- The job: a light-returning mark low on the chest pocket of a work vest, seen from the front.
- It is sewn on a black webbing strip, 240 mm long and 20 mm high, which runs across the pocket. Datum: the strip's centre.
- The pocket is flat for 12 mm to each side of that centre, then curves back at about 175 mm radius.
- Black webbing should still show at both ends.
- It is rubbed by forearms and carried loads.
- 300 a year.

The webbing is 20 mm high, and an edge that stood over it would catch on whatever the wearer carries. The stripe is therefore 20 mm high too, and ends flush. Its length is free: 140 mm leaves 50 mm of black webbing at each end.

Reflective tape 1 mm thick follows the gentle curve of the chest without shaping, so it is a plain rectangle, cut on the laser. A single row of stitches runs round it, 3 mm in from every edge, and keeps the corners down against rubbing.

The model, in FreeCAD:

```python
"""Pocket stripe, drawn flat, as it is cut.

The origin lies 31 mm below the webbing strip's centre and 7 mm behind the strip's front face; x runs across, y up and z off the wearer.
"""

import FreeCAD as App
import Part
from FreeCAD import Vector

TAPE = 1  # webbing, binding, reflective tape and each half of a hook-and-loop fastener
STITCH_W, STITCH_DEEP = 0.8, 0.3  # the dent that a row of stitches pulls into the cloth; the thread is left out
STITCH_IN = 3
POCKET_DEEP = 6
POCKET_STRIP_V = (21, 41)
POCKET_STRIPE_W = 140


def centred(size):
    return -size / 2, size / 2


def oblong(us, vs, z, thickness):
    (u0, u1), (v0, v1) = us, vs
    return Part.makeBox(u1 - u0, v1 - v0, thickness, Vector(u0, v0, z))


def border(us, vs, z, depth):
    """The topstitch round a patch."""
    u0, u1 = us[0] + STITCH_IN, us[1] - STITCH_IN
    v0, v1 = vs[0] + STITCH_IN, vs[1] - STITCH_IN
    half = STITCH_W / 2
    # each row ends at the corner points of the border
    rows = [oblong((u0, u1), (v - half, v + half), z, depth) for v in (v0, v1)]
    rows += [oblong((u - half, u + half), (v0, v1), z, depth) for u in (u0, u1)]
    return rows[0].multiFuse(rows[1:]).removeSplitter()


height = POCKET_DEEP + TAPE
thickness = TAPE

blank = oblong(centred(POCKET_STRIPE_W), POCKET_STRIP_V, height, thickness)
seams = border(centred(POCKET_STRIPE_W), POCKET_STRIP_V, height + thickness - STITCH_DEEP, STITCH_DEEP)

result = blank.cut(seams).removeSplitter()
Part.show(result)
```
